This case closes the wheel well of a robot vacuum from above, guides its swivelling turret and holds the drive gears. Datum: swivel axis at the top of the well; x ahead, y left, z up, mm.

- Base: well wall of about 80 diameter. Three 5.6 bosses for 2.9 screws, 46 from the axis at 55°, 180° and -55°, tops at z -14.
- Turret: 8 mm neck with 0.6° taper. A washer bears upward at z -5.5; a retaining collar starts at z 5.8.
- Gears, 23.7 across: on the axis at z 9.4 to 12.4; at y 14.5 from z 8.9 to 15.9; at y 29 from z 12.4 to 19.4. The last two turn on 2 x 20 steel pins starting at z 1.
- Motor pinion at y 43.5.
- Cover: joins at z 20.5, with 2.2 screws at (±18.7, 20) and (0, -18.7). Its ears there slip over the case's screw bosses by 1 mm, up to z 21.5.

The washer carries 3.5 N, and the drive gives 0.1 N m at most. The unit is tried on the bench before fitting. 100,000 a year.

Roof, turret bearing and gearbox share one moulding, because the gears mesh properly only if their axes and the swivel keep their spacing. ABS stays true to size and is stiff enough for 3.5 N and 0.1 N m.

The roof is 80 mm across with a 5.5 mm rim, and a rib runs toward each mount. Hollow legs reach 15 mm down outside the well, and each slips over its boss by 1 mm. The whole tested unit thus drops into place before it is screwed down.

The bush is 11 mm long, half above the roof's underside and half below. With 0.1 mm of play it lets the turret tilt by only about 0.5°. Its bore tapers as the neck does, so play is even and the core draws out.

The chamber's 13 mm end radius leaves about 1 mm round the gears. The pins press into 1.97 mm bores, 7.8 and 11.3 mm deep, enough to hold them upright while the gears go on.

The part in CadQuery (millimetres):

```python
"""Gear case."""

import math
import cadquery as cq

WALL = 1.5
DRAFT = 1
FINE_DRAFT = 0.6  # ribs, bosses and bores
RIB_T = 1.2
LEAD_IN = 0.3
CLOSE = 0.1  # the greased bearings of the turret, on the diameter
FLOOR_Z = -8
WELL_H = 27.5
HOUSING_H = 12.5
THRUST_BOSS_H = 0.5
NECK_D = 8
BUSH_D = 12
BUSH_L = 11
WASHER = (8.4, 16, 1)  # bore, outside, thickness
COLLAR_H = 3
END_PLAY = 0.3
WHEEL_D = 33
THRUST_GAP, FLOAT_GAP = 0.2, 0.1  # end play of axle and spindle: behind each bevel gear, and at the other end
MODULE = 0.5
FACE = 3
PINION_TEETH, WHEEL_TEETH, PINION_FACE = 12, 46, 4
GEAR_PIN_HOLE = 1.97
GEAR_BOSS_D = 4.4
PIN_FLOOR = 1
ROOF_D, ROOF_RIM_H = 80, 5.5
MOUNT_R, MOUNT_ANGLES, MOUNT_LEG_D, MOUNT_LEG, MOUNT_BORE = 46, (55, 180, -55), 9.4, 15, 6.6
GEARBOX_R, GEARBOX_H, GEARBOX_PILOT_H = 14.5, 20.5, 9
GEARBOX_EARS = [(18.7, 20), (-18.7, 20), (0, -18.7)]
SPINDLE_HUB_H = 0.5
GEAR_STEP = FACE + 0.5  # from one wheel up to the next
EAR_SOCKET = 1
BOSS_D = 4.6
PILOT_D = 1.8
BOSS_CORE_D = 2.6
BIG_BOSS_D = 5.6
BIG_CLEAR_D = 3.2


def tan(degrees):
    return math.tan(math.radians(degrees))


def polar(r, degrees, x=0, y=0):
    return x + r * math.cos(math.radians(degrees)), y + r * math.sin(math.radians(degrees))


AXLE_Z = FLOOR_Z + WHEEL_D / 2
GEARBOX_Z = WELL_H
BUSH_Z = AXLE_Z + HOUSING_H + WASHER[2]
COLLAR_Z = BUSH_Z + BUSH_L + END_PLAY
SPINDLE_SHOULDERS = HOUSING_H - WALL - THRUST_BOSS_H - THRUST_GAP, COLLAR_Z + COLLAR_H + FLOAT_GAP - AXLE_Z  # above the axle
SPUR_CENTRES = MODULE * (PINION_TEETH + WHEEL_TEETH) / 2
DRIVE_MOTOR_Y = 3 * SPUR_CENTRES
SPINDLE_GEAR_Z = AXLE_Z + SPINDLE_SHOULDERS[1] + SPINDLE_HUB_H - GEARBOX_Z
CLUSTERS = [(k * SPUR_CENTRES, SPINDLE_GEAR_Z + k * GEAR_STEP) for k in (1, 2)]  # y, underside of the wheel
MOUNTS = [polar(MOUNT_R, angle) for angle in MOUNT_ANGLES]


def peg(d, z0, z1, draft=FINE_DRAFT, at=(0, 0)):
    """A round boss or hole."""
    height = abs(z1 - z0)
    base = cq.Vector(at[0], at[1], z0)
    axis = cq.Vector(0, 0, 1 if z1 > z0 else -1)
    if draft:
        solid = cq.Solid.makeCone(d / 2, d / 2 - height * tan(draft), height, base, axis)
    else:
        solid = cq.Solid.makeCylinder(d / 2, height, base, axis)
    return cq.Workplane(obj=solid)


def bore(d, z0, z1, draft=0, at=(0, 0)):
    """A hole with a lead-in at z0."""
    lead_in = peg(d + 2 * LEAD_IN, z0, z0 + math.copysign(2 * LEAD_IN, z1 - z0), 45, at)
    return peg(d, z0, z1, draft, at).union(lead_in)


def prism(outline, z0, z1, draft=DRAFT):
    """A sketch, extruded."""
    solid = outline.extrude(abs(z1 - z0), taper=draft)
    return (solid if z1 > z0 else solid.mirror("XY")).translate((0, 0, z0))


middle, bush, boss_top = (0, DRIVE_MOTOR_Y / 2), BUSH_Z - GEARBOX_Z, GEARBOX_H + EAR_SOCKET

# The roof of the well, with a rim, and a rib and a hollow leg for each boss of the base
case = peg(ROOF_D, 0, ROOF_RIM_H, DRAFT).cut(peg(ROOF_D - 2 * WALL, ROOF_RIM_H, WALL, DRAFT))
rib = prism(cq.Workplane("XY").center(ROOF_D / 4, 0).rect(ROOF_D / 2 - 1, RIB_T), WALL, ROOF_RIM_H, FINE_DRAFT)
lug = prism(
    cq.Workplane("XY")
    .center((MOUNT_R + ROOF_D / 2) / 2 + 0.2, 0)
    .slot2D(MOUNT_R + MOUNT_LEG_D - ROOF_D / 2, MOUNT_LEG_D + 0.4),
    0,
    WALL + EAR_SOCKET,
)
for angle in MOUNT_ANGLES:
    case = case.union(rib.rotate((0, 0, 0), (0, 0, 1), angle))
    case = case.union(lug.rotate((0, 0, 0), (0, 0, 1), angle))
for at in MOUNTS:
    case = (
        case.union(peg(MOUNT_LEG_D, 0, -MOUNT_LEG, at=at))
        .cut(peg(MOUNT_BORE, WALL + EAR_SOCKET, WALL + EAR_SOCKET - MOUNT_LEG, DRAFT, at))
        .cut(peg(BIG_BOSS_D + 0.6, -MOUNT_LEG, EAR_SOCKET - MOUNT_LEG, 10, at))
        .cut(peg(BIG_CLEAR_D, -MOUNT_LEG, 0, 0, at))
    )

# The gears' chamber, and the bosses of its cover
chamber = cq.Workplane("XY").center(*middle).slot2D(DRIVE_MOTOR_Y + 2 * GEARBOX_R, 2 * GEARBOX_R, 90)
inside = cq.Workplane("XY").center(*middle).slot2D(DRIVE_MOTOR_Y + 2 * (GEARBOX_R - WALL), 2 * (GEARBOX_R - WALL), 90)
case = case.union(prism(chamber, 0, GEARBOX_H, FINE_DRAFT)).cut(prism(inside, GEARBOX_H, WALL, FINE_DRAFT))
for at in GEARBOX_EARS:
    case = (
        case.union(peg(BOSS_D, boss_top, WALL - 0.5, -FINE_DRAFT, at))
        .cut(bore(PILOT_D, boss_top, boss_top - GEARBOX_PILOT_H, FINE_DRAFT, at))
        .cut(peg(BOSS_CORE_D, 0, boss_top - GEARBOX_PILOT_H - RIB_T, FINE_DRAFT, at))
    )

# The bush tapers as the turret's neck does
case = (
    case.union(peg(BUSH_D, 0, bush))
    .union(peg(BUSH_D, WALL, bush + BUSH_L))
    .cut(bore(NECK_D + CLOSE - 2 * WASHER[2] * tan(FINE_DRAFT), bush, bush + BUSH_L, FINE_DRAFT))
)
for y, z in CLUSTERS:
    case = case.union(peg(GEAR_BOSS_D, WALL, z - PINION_FACE - 0.1, at=(0, y)))
    case = case.cut(bore(GEAR_PIN_HOLE, z - PINION_FACE - 0.1, PIN_FLOOR, at=(0, y)))

result = case
```
